A small racing quadcopter clamps its four arms between two plates. This is the lower one; the battery hangs beneath it.

Positions are from the craft's centre, x across and y along:
- M3 screws pass up at (±20, ±22) and (±15.25, ±15.25); their heads, 5.7 mm across, bear on the underside.
- Arms, 10 mm wide at the root, leave over the (±20, ±22) screws at 44° to the x axis.
- Each arm's motor pulls up with 11 N, 80.6 mm beyond that screw.
- A 22 × 32 mm rubber pad is glued centrally underneath and bears on a 194 g battery.
- A 16 mm strap, centred on y = 0, runs up both sides; there the plate may be no more than 38 mm wide.
- Outdoor use on dry days; every gram counts.
- 1,000 a year.

The plate has to back each arm past its outer screw, yet stay narrow for the strap. I rout it from 2 mm aluminium 7075-T6 sheet and anodise it; a flat outline needs no tooling.

Four ears follow the arms and end 4.5 mm beyond the outer screws, which shortens each arm's free length. Over the ears the plate is about 51 × 55 mm. Between them it is 36 mm wide, so the strap lies straight.

All eight holes are 3.2 mm, clear for M3. The inner ones keep about 2.4 mm of metal to the edge. A 16 × 24 mm window saves 370 mm² × 2 mm × 0.00281 g/mm³ = 2.1 g and still leaves the pad a border 3 to 4 mm wide to stick to. Its 4 mm corners suit a 3 mm cutter.

The model, in CadQuery:

```python
"""Lower plate."""

import math
import cadquery as cq

POST_X, POST_Y = 20, 22
STACK_XY = 15.25  # 30.5 x 30.5 flight stack pattern, M3
M3_CLEAR = 3.2
PLATE_T = 2
ARM_ROOT_W = 10
DECK_X = 18
DECK_Y = 18
DECK_EAR = 4.5
DECK_VENT = 24
LOWER_WINDOW = 16
VENT_R = 4


def both_sides(half):
    """The points of an outline's right half, and their mirror images."""
    return half + [(-x, y) for x, y in reversed(half) if x]


def deck_ear(sy):
    """Where a clamp plate runs out along an arm: from the side, round the post, to the end edge."""
    out, half = DECK_EAR * math.sqrt(0.5), ARM_ROOT_W / 2 * math.sqrt(0.5)
    side, end = (POST_X + out + half, POST_Y + out - half), (POST_X + out - half, POST_Y + out + half)
    points = [(DECK_X, side[1] - side[0] + DECK_X), side, end, (end[0] - end[1] + DECK_Y, DECK_Y)]
    return [(x, sy * y) for x, y in points]


plate = (
    cq.Workplane("XY")
    .polyline(both_sides(deck_ear(1)[::-1] + deck_ear(-1)))
    .close()
    .extrude(PLATE_T)
)

# ear corners, then the inside corners where the ears leave the deck
plate = plate.edges("|Z").filter(lambda e: abs(e.Center().y) > DECK_Y + 1).fillet(3)
deck_corners = cq.selectors.BoxSelector(
    (-DECK_X - 1, -DECK_Y - 1, -1), (DECK_X + 1, DECK_Y + 1, PLATE_T + 1)
)
plate = plate.edges("|Z").edges(deck_corners).fillet(6)

for x, y in [(POST_X, POST_Y), (STACK_XY, STACK_XY)]:
    plate = (
        plate.faces(">Z")
        .workplane(origin=(0, 0, PLATE_T))
        .rect(2 * x, 2 * y, forConstruction=True)
        .vertices()
        .hole(M3_CLEAR)
    )

window = (
    cq.Workplane("XY")
    .rect(LOWER_WINDOW, DECK_VENT)
    .extrude(PLATE_T)
    .edges("|Z")
    .fillet(VENT_R)
)

result = plate.cut(window)
```
